- Carries a compressor's pressure switch, regulator and gauges on the side of the air tank, and feeds them with air.
- Datum: the tank's outer surface. The wall is 2.5 mm thick with a 20.3 mm hole, and the joint is welded.
- The switch has a G3/8 socket, 11 mm deep, whose mouth lies 41.5 mm out from the datum.
- A 7 mm thick G3/8 lock nut tightens against that mouth and sets the switch upright.
- Pressure: 8 bar, 12 bar at test. The air passage must be at least 6 mm.
- Worst load: a 100 N tug on the hose, 128 mm to the side of this part's axis.
- Damp workshop air; the outside is painted after welding, with the thread masked.
- Quantity: 20,000 a year.

This is a weld nipple turned from S235 bar, which welds readily to the tank.

The body is 20 mm across to fit the hole and 57 mm long overall. The G3/8 end takes 22 mm: 10 mm enters the switch, 7 mm carries the lock nut, 2.5 mm is spare, and a 2.5 mm relief lets the threading tool run out. The thread stops 32 mm from the tank, well away from the weld's heat and spatter.

An 8 mm bore passes the air. The hose tug bends the riser with 100 × 128 = 12.8 Nm. The relief is the weakest section, 14.7 mm outside and 8 mm inside, with a modulus of 282 mm³. That gives 45 MPa, against a yield of 235.

A 1 mm chamfer starts the thread.

CAD program (CadQuery, mm):

```python
"""Riser. Carries the pressure switch and its lock nut on a G3/8 thread.

z = 0 is the threaded end, inside the switch, and +z points away from the tank,
whose outer surface lies at z = -51.5.
"""

import cadquery as cq

G38 = (16.662, 1.337)
RISER_D = 20
RISER_L = 57
RISER_THREAD = 22

r, end = G38[0] / 2, -RISER_THREAD

riser = (
    cq.Workplane("XZ")
    .polyline([
        (4, 0),
        (r - 1, 0),
        (r, -1),
        (r, end + 2.5),
        (r - 1, end + 2.5),
        (r - 1, end),
        (RISER_D / 2, end),
        (RISER_D / 2, -RISER_L),
        (4, -RISER_L),
    ])
    .close()
    .revolve(360, (0, 0, 0), (0, 1, 0))
)

result = riser
```
